Four of these posts hold up the middle plate of a two-wheeled robot and, at the same time, clamp the motor brackets under its bottom plate. Heights are from the post's foot, upward.

- Under the foot: a washer of 0.8 mm with 3.2 mm bore, an acrylic plate of 4 mm with a 3.2 mm hole, then a steel flange of 2 mm tapped M3. The post must locate the flange on the plate.
- At 57 mm: a washer of 0.5 mm and a plate of 4 mm, held by an M3 × 10 screw from above. The screw has a locking patch, so the post must be held against turning.
- A circuit board's edge is 4 mm from the post's axis, its underside 9.2 mm up.
- Load: 25 N down and up to 0.94 N m of bending at the foot.
- The acrylic allows 0.2 N m of tightening.
- 40 a year, used indoors.

Hexagon bar gives spanner flats for nothing, so the post is sawn and turned from 8 mm aluminium 6061-T6. Its corners reach 4.6 mm from the axis, so the hexagon stops within 6 mm of the foot, 3.2 mm below the board. A cone leads from there to a 5 mm round shank, which clears the board's edge by 1.5 mm. A centre in the drilled top steadies the shank in the lathe.

The foot carries an M3 stud, 8 mm long. Its first 3.5 mm stay plain and pilot in the plate's 3.2 mm hole. The thread starts inside the plate, runs through the flange and ends 1.2 mm below it.

The face is 7.8 mm across at the foot and 4.8 mm at the top, inside chamfered ends. In the shank, 0.94 N m gives at most 940 / 12.3 = 76 MPa, little over a quarter of the yield strength. The joint itself is weaker, and sets the width of the foot. On a 4.8 mm face, from 5 mm bar, 0.2 N m clamps with about 330 N, which holds 0.8 N m before the post rocks on its edge. That is 0.14 N m short of the load. A wider face loses more of the torque to friction: 6 mm bar, with a 5.8 mm face, has about 310 N left, and 310 × 2.9 gives 0.90 N m, still too little. The 7.8 mm face has about 275 N left, but 275 × 3.9 gives 1.07 N m. The 25 N from above adds 0.1 N m, but acrylic creeps and the clamping force fades, so the joint still needs a test.

The top is tapped 8 mm deep and drilled to 10.5 mm. The screw uses 5.5 mm of the thread.

CAD program (OpenSCAD, mm):

```openscad
// Lower post. Male-female; the plain part of its stud is a pilot in the bottom deck.

$fn = 96;

POST_AF = 8;
POST_HEX_L = 6;  // the hexagon ends below the circuit board
POST_FOOT = 7.8;  // face at the foot, so wide that the post doesn't rock under its load
POST_D = 5;  // round shank
POST_LAND = 4.8;  // face at the top
LOWER_POST_L = 57;
POST_THREAD = 8;
POST_DRILL = 10.5;
STUD_L = 8;
STUD_ROOT = 0.2;
M3 = 3;
M3_CORE = 2.5;
EDGE = 0.5;  // lead-in chamfer
eps = 0.01;

function drill_point(d) = d / 2 / tan(59);

// M3 thread with its lead-in and core hole, from z = 0 up
module tapped_hole() {
    rotate_extrude()
        polygon([
            [0, -eps], [M3 / 2 + 0.2 + eps, -eps], [M3 / 2, 0.2],
            [M3 / 2, POST_THREAD], [M3_CORE / 2, POST_THREAD],
            [M3_CORE / 2, POST_DRILL], [0, POST_DRILL + drill_point(M3_CORE)]
        ]);
}

// Hexagon bar, turned round above its foot, chamfered at both ends, and tapped M3 from the top.
module post(length) {
    foot = POST_FOOT / 2;
    shank = POST_D / 2;
    land = POST_LAND / 2;
    difference() {
        intersection() {
            cylinder(r = POST_AF / sqrt(3), h = length, $fn = 6);
            rotate_extrude()
                polygon([
                    [0, 0], [foot, 0], [foot + 1, 1], [foot + 1, POST_HEX_L - 1],
                    [shank, POST_HEX_L + foot - shank],
                    [shank, length + land - shank], [land, length], [0, length]
                ]);
        }
        translate([0, 0, length])
            mirror([0, 0, 1])
                tapped_hole();
    }
}

// Stud below z = 0, chamfered at its end and filleted into the foot
module stud() {
    r = M3 / 2;
    rotate_extrude()
        polygon(concat(
            [[0, -STUD_L], [r - EDGE, -STUD_L], [r, -STUD_L + EDGE]],
            [for (i = [0 : 12])
                let (a = 180 - i * 90 / 12)
                [r + STUD_ROOT + STUD_ROOT * cos(a), -STUD_ROOT + STUD_ROOT * sin(a)]],
            [[r + STUD_ROOT, eps], [0, eps]]
        ));
}

union() {
    post(LOWER_POST_L);
    stud();
}
```
